Sixty a year: the piece that carries a track sprocket's shaft through the hull wall of a firefighting robot. All x values run outward from the robot's middle.

- Bearings: two taper roller bearings 50 x 80 x 20, at x = 301 to 321 and 404 to 424. The outer one's cup needs a shoulder of 73 mm bore.
- Seal: 50 x 80 x 8, outboard of the bearings.
- Wall: outer face at x = 350, hole 105. A 12 mm plate behind it has a 104.3 hole and six M10 threads on a 136 circle, two of them level with the shaft. A gasket squeezed to 1 mm lies on the wall.
- Inside: the reducer's insulating ring enters the bearing bore with a 79.9 spigot. Its shoulder stands at x = 294.
- Outside: the sprocket drum turns round it, 180 bore from x = 393, with its hub's face at x = 442.

The track pulls with up to 6.6 kN at x = 441. The bearings are greased in service from below. Outside there is fire, mud and water.

The cups' backs face away from each other, so the bearings carry the shaft at their pressure centres, about 18 mm in from the backs, at x = 319 and 406. With the track's pull at x = 441, the outer bearing takes 6.6 × 122 / 87 = 9.3 kN and the inner one 2.7. Both seats must be in line, so they are one straight bore, finished in a single chucking from hollow stainless 304 bar.

The bore is 79.98 for a tight cup. A land of 73 mm, 4 mm wide, stops the outer cup on one side and the seal on the other. With the seal out, a drift reaches the cup's back.

The body is 104 mm, which centres it in the plate's hole and leaves a 12 mm wall round the cups. A flange of 164 x 11 bears on the gasket and takes six M10 screws, fitted from outside. The housing ends at x = 436, 6 mm short of the turning hub.

The grease nipple's thread enters from below at x = 374, between the bearings and outboard of the flange, where a grease gun can reach it.

CAD program (FreeCAD, mm):

```python
"""Bearing housing. z is the brief's x, outward from the robot's middle, and -y points down."""

import math
import FreeCAD as App
import Part
from FreeCAD import Vector

HULL_HALF = 350
THIN_GASKET_T = 1
FIT_N7 = -0.02
DRIVE_BEARING, DRIVE_BEARING_XS = (50, 80, 20), (301, 404)  # 32010
HOUSING_D, HOUSING_SPAN, HOUSING_FLANGE, HOUSING_BOLT_R, HOUSING_BOLTS = 104, (295, 436), (164, 11), 68, 6
HOUSING_SEAT = HULL_HALF + THIN_GASKET_T
SEAL = (80, 8)
CUP_ABUTMENT, HOUSING_NIPPLE_X = 73, 374  # the shoulder that the catalogue asks for a 32010, which clears its cage
CLEAR = {3: 3.4, 4: 4.5, 5: 5.5, 6: 6.6, 8: 9, 10: 11, 12: 13}


def polar(r, angle):
    return r * math.cos(math.radians(angle)), r * math.sin(math.radians(angle))


def half_section(*points):
    """The half section of a round piece, as (diameter, z) corners."""
    corners = [Vector(d / 2, 0, z) for d, z in points]
    return Part.Face(Part.makePolygon(corners + corners[:1]))


def holes(d, points, way, depth):
    """Flat-ended holes from each point along one direction."""
    return [Part.makeCylinder(d / 2, depth, Vector(*at), Vector(*way)) for at in points]


def down(d, points, z, depth):
    return holes(d, [(x, y, z) for x, y in points], (0, 0, -1), depth)


def ring_of(r, count):
    return [polar(r, k * 360 / count) for k in range(count)]


DRIVE_BOLTS = ring_of(HOUSING_BOLT_R, HOUSING_BOLTS)


def make_bearing_housing():
    """One land stops the outer cup and the seal; with the seal out, a drift reaches the cup's back."""
    (start, end), (flange, t), bore, stop = HOUSING_SPAN, HOUSING_FLANGE, DRIVE_BEARING[1] + FIT_N7, DRIVE_BEARING_XS[1] + DRIVE_BEARING[2]
    section = half_section((bore + 2, start), (HOUSING_D - 2, start), (HOUSING_D, start + 1), (HOUSING_D, HOUSING_SEAT), (flange, HOUSING_SEAT), (flange, HOUSING_SEAT + t - 1), (flange - 2, HOUSING_SEAT + t), (HOUSING_D, HOUSING_SEAT + t),
                           (HOUSING_D, end - 2), (HOUSING_D - 4, end), (SEAL[0] + 1, end), (SEAL[0], end - 0.5), (SEAL[0], end - SEAL[1]), (CUP_ABUTMENT, end - SEAL[1]), (CUP_ABUTMENT, stop),
                           (bore, stop), (bore, start + 1))
    body = Part.makeSolid(section.revolve(Vector(0, 0, 0), Vector(0, 0, 1), 360))
    bolts = down(CLEAR[10], DRIVE_BOLTS, HOUSING_SEAT + t, t)
    nipple = holes(6, [(0, -HOUSING_D / 2, HOUSING_NIPPLE_X)], (0, 1, 0), HOUSING_D / 2)
    return body.cut(bolts + nipple)


result = make_bearing_housing()
Part.show(result)
```
